On a glass lifter that hangs from a crane, this piece joins the top of the mast to the lifting eye. Take the centre of its joint with the mast's neck as datum: the neck is 60 mm square tube with a 5 mm wall and leans back 30 degrees from plumb, while the eye is a U of 20 mm bar whose plumb legs stand 60 mm apart inside, are centred 47 mm further back, end level with the datum and are welded on. The eye carries 9.1 kN along a line that passes up to 70 mm from the datum, the open end will be closed by a flat cap, and 300 are needed a year.

The piece has to reach 47 mm back and offer flat sides to the eye's legs. The neck's own 60 × 60 × 5 mm tube in S355 does both: its sides are exactly 60 mm apart, so the legs lie against them without packing.

If it simply carried on at 30 degrees, its axis would reach the legs only after 94 mm. Leaning it 50 degrees brings them in at 61 mm, and each leg then has about 60 mm of flat side to be welded to. A length of 85 mm just covers that.

The change of 20 degrees is shared, so this end is sawn at 10 degrees and matches the neck's cut. The other end is square for the cap.

At the joint, 9.1 kN × 70 mm is 637 N m. Over 17.5 cm³ that is 36 MPa. Two saw cuts finish the piece.

The model, in FreeCAD:

```python
"""Mast head."""

import math
import FreeCAD as App
import Part
from FreeCAD import Vector

MAST = 60
NECK_LEAN = 30
HEAD_LEAN = 50
MAST_WALL = 5
MAST_R = 7
HEAD_L = 85


def tan(degrees):
    return math.tan(math.radians(degrees))


def rounded_bar(size, radius, start, length):
    """Square bar along x, centred on the axis, with rounded long edges."""
    bar = Part.makeBox(length, size, size, Vector(start, -size / 2, -size / 2))
    long_edges = [e for e in bar.Edges if e.BoundBox.XLength > length / 2]
    return bar.makeFillet(radius, long_edges)


def sawn_tube(size, wall, radius, start, end, mitres=(0, 0)):
    """Square tube along x; a mitre moves its cut along x by tan(mitre) y."""
    length = end - start + 2 * size
    outer = rounded_bar(size, radius, start - size, length)
    inner = rounded_bar(size - 2 * wall, radius - wall, start - size, length)
    tube = outer.cut(inner)

    # Block between the two saw cuts
    start_shift = size * tan(mitres[0])
    end_shift = size * tan(mitres[1])
    outline = Part.makePolygon([
        Vector(start - start_shift, -size, -size),
        Vector(end - end_shift, -size, -size),
        Vector(end + end_shift, size, -size),
        Vector(start + start_shift, size, -size),
        Vector(start - start_shift, -size, -size),
    ])
    block = Part.Face(outline).extrude(Vector(0, 0, 2 * size))
    return tube.common(block)


HEAD_MITRE = (HEAD_LEAN - NECK_LEAN) / 2
HEAD_CUT = (MAST, MAST_WALL, MAST_R, 0, HEAD_L, (-HEAD_MITRE, 0))

result = sawn_tube(*HEAD_CUT)
Part.show(result)
```
